The hopper of a fruit crusher is made of four panels that travel flat and are joined by the buyer; this is the left and right one. From a knee line 8 mm above the housing's top, the hopper rises 283 mm to the rim. The front and rear panels are 1 mm thick, lean out 19.6 degrees and have outer faces 160 mm apart at the knee. Each is 290 mm wide there and 395 mm at the rim, with three 5.5 mm holes along each edge. The housing's end walls are 296 mm apart inside, and the front and rear panels' tabs leave 158 mm between them down there. The load is 18 kg of fruit and a hand steadying the rim. It is hosed down after use. Yearly need: 4,000.

This panel has to close the corners and lead juice into the housing. It is 1 mm DC01, laser cut, folded and coated with food-grade powder.

Both sloping edges fold by 86.5 degrees into laps that lie on the outside of the front and rear panels. Fruit then pushes those panels against the laps. Each lap has 11 mm of flat with three 5.5 mm holes, 120 mm apart and 5.5 mm from the bend, so screw heads sit on flat sheet.

Below the knee the panel runs on as a 25 mm skirt, 156 mm wide, which passes between the two tabs with 1 mm each side. It continues the slope, so it leans inward from the end wall and drips inside the housing without another bend.

An 8 mm hem covers the cut edge at the rim and stiffens it. It stops 8 mm short of the corners.

The model, in OpenSCAD:

```openscad
// Side panel, lying with its outer face on z = 0: x runs along the knee from its middle, y up the slope, z into the hopper.

$fn = 96;
eps = 0.01;

M5_CLEAR = 5.5;
RAIL_GAP = 300;
PLATE = 1.5;
HOUSING_L = RAIL_GAP - 1;
THROAT = 160;
SHEET = 1;
SHEET_R = 1;
MOUTH_W = 400;
MOUTH_D = 363;
RIM_Z = 430;
KNEE_X = HOUSING_L / 2 - PLATE - 0.5;
KNEE_Z = 147;
FRONT_LEAN = atan(((MOUTH_D - THROAT) / 2 - SHEET) / (RIM_Z - KNEE_Z));
SIDE_LEAN = atan((MOUTH_W / 2 - KNEE_X) / (RIM_Z - KNEE_Z));
HEM = 8;
HEM_R = 0.5;
SIDE_HEM_BACK = 8;
SKIRT = 25;
LAP = 11;
LAP_HOLE = 5.5;
SCREW_FIRST = 27;
SCREW_PITCH = 120;
SCREWS = 3;
CORNER_R = 2;

function both_sides(points) =
    concat(points, [for (i = [len(points) - 1 : -1 : 0]) [-points[i][0], points[i][1]]]);

function lap_root(up) =
    let (rise = up * cos(SIDE_LEAN) + (SHEET + SHEET_R) * sin(SIDE_LEAN))
    [THROAT / 2 + rise * tan(FRONT_LEAN) - SHEET_R / cos(FRONT_LEAN), up];

module flange_outline(edge_length, leg, holes) {
    difference() {
        hull() {
            translate([0, -eps])
                square([edge_length, leg - CORNER_R + eps]);
            for (x = [CORNER_R, edge_length - CORNER_R])
                translate([x, leg - CORNER_R])
                    circle(r = CORNER_R);
        }
        for (hole = holes)
            translate([hole[0], hole[1]])
                circle(d = hole[2]);
    }
}

module make_flange(start, end, angle, radius, leg, holes = []) {
    along_edge = end - start;
    edge_length = norm(along_edge);
    bend_height = SHEET + radius;

    translate([start[0], start[1], 0])
        rotate([0, 0, atan2(along_edge[1], along_edge[0])]) {
            // root, sunk into the face
            translate([0, -eps, 0])
                cube([edge_length, 2 * eps, SHEET]);

            // bend
            translate([0, 0, bend_height])
                rotate([0, 90, 0])
                    rotate_extrude(angle = angle)
                        translate([radius, 0])
                            square([SHEET, edge_length]);

            // flat
            translate([0, 0, bend_height])
                rotate([angle, 0, 0])
                    translate([0, 0, -bend_height])
                        linear_extrude(height = SHEET)
                            flange_outline(edge_length, leg, holes);
        }
}

root_low = lap_root(2);
root_high = lap_root((RIM_Z - KNEE_Z) / cos(SIDE_LEAN) - 2 * SHEET);
x0 = root_low[0];
y0 = root_low[1];
x1 = root_high[0];
y1 = root_high[1];
skirt = THROAT / 2 - SHEET - 1;
corner = acos(sin(FRONT_LEAN) * sin(SIDE_LEAN));
length = norm([x1 - x0, y1 - y0]);
screws = [for (i = [0 : SCREWS - 1]) SCREW_FIRST + i * SCREW_PITCH];

module face() {
    linear_extrude(height = SHEET)
        polygon(both_sides([[skirt, -SKIRT], [skirt, y0 - 4], [x0, y0], [x1, y1]]));
}

module hem() {
    make_flange([SIDE_HEM_BACK - x1, y1], [x1 - SIDE_HEM_BACK, y1], 180, HEM_R, HEM);
}

module right_lap() {
    make_flange([x1, y1], [x0, y0], corner, SHEET_R, LAP,
                [for (s = screws) [length - s, LAP_HOLE, M5_CLEAR]]);
}

module left_lap() {
    make_flange([-x0, y0], [-x1, y1], corner, SHEET_R, LAP,
                [for (s = screws) [s, LAP_HOLE, M5_CLEAR]]);
}

union() {
    face();
    hem();
    right_lap();
    left_lap();
}
```
